This plate closes the rear of a robot's base and carries everything that plugs into it. 300 a year.

Positions are across and up from the plate's centre, seen from outside, in mm.
- Base opening: 170 × 202, corners 12. Four M5 threads at (±95, ±103). A foam seal lies between.
- Two connector housings at (±50, 24.5): cut-out 35 × 86, M4 screws on 32 × 103.
- Air union at (40, 91.5), thread M14 × 1; grease union at (70, −63.5), thread M16 × 1. Neither has a nut.
- M6 earth stud at (−10, −93.5), which must make good contact with the plate.
- Inside, a circuit board on four hardened standoffs at (±50, −24.5) and (±50, −78.5); their shanks press into 4.2 mm holes.

Fitters pull the plate out on its cables and push on the connectors. The hall has dust and oil mist.

The plate is a flat panel with many openings, so it is laser-cut from 4 mm stainless 304. It needs no paint, which leaves bare metal under the earth stud's toothed washers.

At 206 × 224 mm it overlaps the opening by 18 mm at the sides and 11 mm above and below. That leaves room for the seal and the four 5.5 mm screw holes.

The thickness comes from the unions. They have no nuts, so the plate is their thread, and 4 mm gives four turns at 1 mm pitch. The M4 connector screws get more than five turns, so they need no nuts behind the plate either.

The laser cuts the outline, both connector windows, the corner holes and the 6.6 mm stud hole. The tapped holes and the 4.2 mm standoff holes are made in a jig afterwards, because threads and press fits need drilled walls. Then all edges are deburred, because fitters handle the plate, except at the standoff holes, where the standoffs need the metal of the rim for their grip. Passivation finishes it.

CAD program (FreeCAD, mm):

```python
"""Connector plate. Its origin is the plate's centre on the inside face, with z outward; the heights in the constants count from the floor."""

import FreeCAD as App
import Part
from FreeCAD import Vector

BOX_BOTTOM = 20
BOX_TOP = 247
BOX_REAR = 300
BOX_MID = (BOX_BOTTOM + BOX_TOP) / 2
PLATE_THICK = 4
PLATE_SIZE = (206, 224)
CONNECTOR_AT, CONNECTOR_CUTOUT, CONNECTOR_HOLES = (50, 158), (35, 86), (32, 103)  # two size 16B bulkhead housings, upright and side by side
AIR_INLET, EARTH_STUD, GREASE_OUTLET = (40, 225), (-10, 40), (70, 70)
AIR_HOSE, GREASE_HOSE, UNION_THREADS = 6, 8, {6: 14, 8: 16}  # the fine thread of a bulkhead union, by its hose
BOARD_Z = 82
BOARD_HOLES = (100, 54)
X, Y, Z = Vector(1, 0, 0), Vector(0, 1, 0), Vector(0, 0, 1)

CLEAR = {3: 3.4, 4: 4.5, 5: 5.5, 6: 6.6, 8: 9, 10: 11}


def grid(centre, a, b):
    """The four corners of a rectangle with the sides a and b."""
    return [centre + a * (i / 2) + b * (j / 2) for i, j in ((-1, -1), (1, -1), (1, 1), (-1, 1))]


PLATE_SCREWS = grid(Vector(BOX_REAR, 0, BOX_MID), Y * 190, Z * 206)


def in_plate(y, z):
    return Vector(y, z - BOX_MID, PLATE_THICK)


CONNECTORS = [in_plate(out * CONNECTOR_AT[0], CONNECTOR_AT[1]) for out in (-1, 1)]
CONNECTOR_SCREWS = [p for middle in CONNECTORS for p in grid(middle, X * CONNECTOR_HOLES[0], Y * CONNECTOR_HOLES[1])]
STANDOFFS = grid(in_plate(0, BOARD_Z), X * BOARD_HOLES[0], Y * BOARD_HOLES[1])
PLATE_HOLES = [in_plate(p.y, p.z) for p in PLATE_SCREWS]
PLATE_JIG = [
    (CONNECTOR_SCREWS, 4),  # connector screws
    (STANDOFFS, 4.2),  # standoffs
    ([in_plate(*AIR_INLET)], UNION_THREADS[AIR_HOSE]),  # the air inlet
    ([in_plate(*GREASE_OUTLET)], UNION_THREADS[GREASE_HOSE]),  # the J1 grease outlet
]


def rounded_box(size, radius, x, y, z, height):
    """A block centred on x and y, standing on z, with rounded upright edges."""
    width, length = size
    box = Part.makeBox(width, length, height, Vector(x - width / 2, y - length / 2, z))
    upright = [e for e in box.Edges if e.BoundBox.ZLength > height / 2]
    return box.makeFillet(radius, upright)


def through_hole(p, d):
    """A cylinder through the plate, 1 mm over on both sides."""
    return Part.makeCylinder(d / 2, PLATE_THICK + 2, p + Z, Z * -1)


plate = rounded_box(PLATE_SIZE, 8, 0, 0, 0, PLATE_THICK)

# heavy-duty connectors, size 16B
cuts = [rounded_box(CONNECTOR_CUTOUT, 2, p.x, p.y, -1, PLATE_THICK + 2) for p in CONNECTORS]
cuts += [through_hole(p, CLEAR[5]) for p in PLATE_HOLES]
cuts.append(through_hole(in_plate(*EARTH_STUD), CLEAR[6]))
cuts += [through_hole(p, d) for places, d in PLATE_JIG for p in places]

result = plate.cut(cuts)
Part.show(result)
```
